Electrical boxes ride under the hood of a feed grab and need a shelf. There are two shelves: one carries a 3.9 kg power supply, the other a lighter control box with the same feet.

Datum: the corner where the stainless deck's edge meets the upright side plate. u runs inward from the side plate, v away from the deck.
- Feet: M5 × 10 screws through 4 mm flanges, at u = 45 and 145, v = 16.5 and 328.5 mm.
- A lever and its shell swing through the shelf's level at u = 8 to 28, beyond v = 300 mm.
- A folding guide comes down at u = 176 mm.
- The grab lands hard; allow five times the weight.
- Acid dust and damp. One part should suit both places. 300 a year.

Five times 3.9 kg is about 190 N, so a plain flat shelf will do. It is laser-cut from 5 mm stainless 304 and welded along two edges, to the deck and to the side plate. It needs no folds or legs.

The shelf measures 160 × 345 mm. That takes in all four feet and leaves 16 mm to the folding guide. The four holes are tapped M5 straight into the plate, so nobody has to hold a nut underneath.

The outer corner by the side plate is cut away to u = 33 mm from v = 242 mm on, with a slanted start. The lever thus passes 5 mm clear. A window of 70 × 260 mm between the feet takes out 0.7 kg, which the hoist would otherwise lift with every bite.

The model, in FreeCAD:

```python
"""Tray. The origin lies on the underside, midway between the four feet; x points to the side plate, y away from the deck, z up. So u = 95 - x and v = y + 172.5."""

import FreeCAD as App
import Part
from FreeCAD import Vector

SIDES = (-1, 1)


def grid(a, b, at=(0, 0)):
    """The four corners of a hole pattern a x b."""
    return [(at[0] + i * a / 2, at[1] + k * b / 2) for i in SIDES for k in SIDES]


def holes(shape, points, d):
    """Through holes along z."""
    return shape.cut([Part.makeCylinder(d / 2, 2000, Vector(x, y, -1000)) for x, y in points])


FRAME_X = 283
TRAY, TRAY_X = (160, 345, 5), 188
SUPPLY_SCREWS = grid(100, 312)
GRAB_BOX = (124, 280, 80)

inner, outer, y = FRAME_X - TRAY_X - TRAY[0], FRAME_X - TRAY_X, TRAY[1] / 2
corners = [(inner, -y), (outer, -y), (outer, 40), (GRAB_BOX[0] / 2, 70), (GRAB_BOX[0] / 2, y), (inner, y)]  # cut away for the lever that swings past beside the side plate
outline = Part.makePolygon([Vector(*c, 0) for c in corners + corners[:1]])
tray = Part.Face(outline).extrude(Vector(0, 0, TRAY[2]))

window = Part.makeBox(70, 260, TRAY[2], Vector(-35, -130, 0))
window = window.makeFillet(10, [e for e in window.Edges if abs(e.Length - TRAY[2]) < 1e-6])
tray = tray.cut(window)
tray = holes(tray, SUPPLY_SCREWS, 5)

result = tray
Part.show(result)
```
